Four wrist cables run through the hollow drive that rolls a robot's forearm. They need a smooth passage that turns with the forearm and keeps the gear grease away from them. Distances are from the front face of the forearm's mounting plate, going back toward the elbow.

- The plate holds the part in a 28 mm bore, from 0 to 19 mm.
- From 19 to 105 mm it passes through a drive with a 34 mm bore, part of which turns much faster and mustn't be touched.
- A shaft seal, 30 x 42 x 7 mm, sits in the gear case's rear wall from 120 to 127 mm. That wall ends at 133 mm.
- A bought guard bush snaps into the rear mouth. It fits a 25 mm bore; its barbs are 26 mm across and lie 10.3 to 14.3 mm behind its lip.
- The cables form a bundle 15 mm across.
- Speed: up to 273°/s. Load: only the seal's drag.
- 400 a year.

The seal sets the outside at 30 mm, which leaves 2 mm all round inside the fast 34 mm bore. The bush sets the inside at 25 mm, ample for a 15 mm bundle. The wall is then 2.5 mm.

It is turned from C45 tube, and ground where the seal's lip runs and where it is pressed in. Steel gives the lip a harder track than aluminium would, and stays stiff over this length. But plain C45, at about 200 HB, is still too soft: seal makers ask for at least 45 HRC under the lip, which would otherwise wear a groove and let grease past. So the track, from 117 to 127 mm, is induction hardened to at least 45 HRC and then ground, which leaves at least 0.3 mm of the hard layer.

The sleeve is 142 mm long, so its rear end stands 9 mm out of the gear case wall and the bush's lip is clear. The front 19 mm are ground to 28.06 mm, a press fit of 0.06 mm, against a shoulder that sets the depth. Seal drag is the only load, so nothing else needs to hold it.

A 4 mm cone at the rear end opens the seal's lip during assembly. Inside, a groove of 26.4 x 5 mm starts 10 mm from that end and catches the barbs.

CAD program (build123d, mm):

```python
"""J4 sleeve. z points forward, and the front face of the mounting plate, from which the brief measures back, lies at z = 4."""

from build123d import *

EDGE = 0.5
PRESS = 0.06
GUARD_LAND = 10  # the length of bore behind which a guard bush snaps
J4_SLEEVE_BORE, J4_GUARD_GROOVE = 25, (26.4, 5)  # behind the land, a groove for the guard bush's barbs: diameter, width
J4_SEAL = (30, 42, 7)  # its track on the sleeve, from z = -123 to -113, is induction hardened to at least 45 HRC, and then ground
J4_SLEEVE_END, J4_SLEEVE_CONE = -138, (1.5, 4)
J4_SLEEVE = [(J4_SLEEVE_BORE / 2, J4_SLEEVE_END), (J4_SEAL[0] / 2 - J4_SLEEVE_CONE[0], J4_SLEEVE_END), (J4_SEAL[0] / 2, J4_SLEEVE_END + J4_SLEEVE_CONE[1]), (J4_SEAL[0] / 2, -15),
             (14 + PRESS / 2, -15), (14 + PRESS / 2, 4), (J4_SLEEVE_BORE / 2, 4)]
CUT = Mode.SUBTRACT


def polygon(points):
    return Face(Wire.make_polygon(points))


def turned(profile, place=Location(), mode=Mode.ADD):
    """A profile of (radius, z) points, or its face, revolved about the place's z."""
    face = profile if isinstance(profile, Face) else polygon(profile)
    revolve(place * Plane.XZ.location * face, Axis(place.position, Plane(place).z_dir), mode=mode)


def ring(inner_d, outer_d, z0, z1, place=Location(), mode=Mode.ADD):
    turned([(inner_d / 2, z0), (outer_d / 2, z0), (outer_d / 2, z1), (inner_d / 2, z1)], place, mode)


def bevelled(profile, size=EDGE):
    """A turned profile, given anticlockwise, with its outside corners chamfered."""
    points, out = [Vector(p) for p in profile], []
    for a, b, c in zip(points[-1:] + points, points, points[1:] + points[:1]):
        cut = min(size, 0.4 * (a - b).length, 0.4 * (c - b).length)
        out += [b + (a - b).normalized() * cut, b + (c - b).normalized() * cut] if (b - a).cross(c - b).Z > 0 else [b]
    return [(p.X, p.Y) for p in out]


groove_d, width = J4_GUARD_GROOVE
with BuildPart() as sleeve:
    turned(bevelled(J4_SLEEVE))
    ring(0, groove_d, GUARD_LAND, GUARD_LAND + width, Pos(0, 0, J4_SLEEVE_END), CUT)

result = sleeve.part
```
